Each stator slot of a 460 V class motor needs insulation between its copper and the iron. The motor has 12 slots, and 60,000 liners are used a year.

- Slot: between teeth 3.5 mm wide at a 30° pitch, from 15.7 to 22.4 mm out along each tooth; corners R0.4; mouth 2.4 mm.
- Core length: 75.95 mm. Plastic end pieces on each tooth leave room for the liner to stand out.
- A winding needle 1.2 mm wide runs through the mouth and must not catch.
- Two coil sides of 0.4 mm wire share the slot, so every tenth of thickness costs copper.
- Winding temperature 125 °C, short peaks up to 160 °C; the slot is later filled with epoxy.

The liner has to insulate 460 V without using up the slot. I take 0.2 mm PET-based sheet, faced with aramid for the heat. It is cut on a steel-rule die and folded hot, a cheap route to a thin shape that a mould could hardly fill at 80 mm length.

It follows the slot all round, with outside bends of 0.4 to match the iron. Lips fold over the tooth tips and stop 1.4 apart. They keep the turns off the steel edges and still pass the 1.2 needle.

The length is 79.95, so 2 mm stands out at each end of the core. That gives creepage distance from copper to iron where the wire turns over the edge. The epoxy later fixes the liner, so it needs no fastening.

The part in build123d (millimetres):

```python
"""Slot liner."""

from functools import cache
from math import cos, radians, sin, tan
from build123d import *

SHEET = 0.35
SHEETS = 217
STACK_L = SHEET * SHEETS
SLOTS = 12
TOOTH_W = 3.5
TIP_AT = 15.7
YOKE_AT = 22.4
SLOT_ANGLE = 360 / SLOTS
SLOT_SLOPE = tan(radians(SLOT_ANGLE / 2))
LINER_T = 0.2
LINER_OVER = 2
SLOT_R, LINER_L = 2 * LINER_T, STACK_L + 2 * LINER_OVER
LANE = 1.4


def polar(r, angle):
    return r * cos(radians(angle)), r * sin(radians(angle))


def both_sides(half):
    """A slot's outline (x, y, radius) from the half beside the tooth on +x, mirrored in the slot's middle."""
    c, s = polar(1, SLOT_ANGLE)
    return half + [(x * c + y * s, x * s - y * c, r) for x, y, r in half[-2::-1]]


def slot_side(x, gap):
    """At x along a tooth, the edge of a gap that lies about the slot's middle."""
    return x * SLOT_SLOPE - gap / 2 / cos(radians(SLOT_ANGLE / 2))


def liner_line(inset):
    """The liner's outer face, or its inner face at one thickness; its lips cover the tooth tips, up to the needle's lane."""
    front, back, side, bend = TIP_AT + inset, YOKE_AT - inset, TOOTH_W / 2 + inset, SLOT_R - inset
    return both_sides([(front, slot_side(TIP_AT, LANE), 0), (front, side, bend), (back, side, bend), (back, back * SLOT_SLOPE, bend)])


def rounded_polygon(corners):
    with BuildSketch() as outline:
        Polygon(*[c[:2] for c in corners], align=None)
        for x, y, r in corners:
            if r:
                fillet(outline.vertices().sort_by_distance((x, y, 0))[0], r)
    return outline.sketch


@cache
def make_slot_liner():
    with BuildPart() as liner:
        extrude(rounded_polygon(liner_line(0) + liner_line(LINER_T)[::-1]), LINER_L, dir=(0, 0, 1))
    return liner.part


result = make_slot_liner()
```
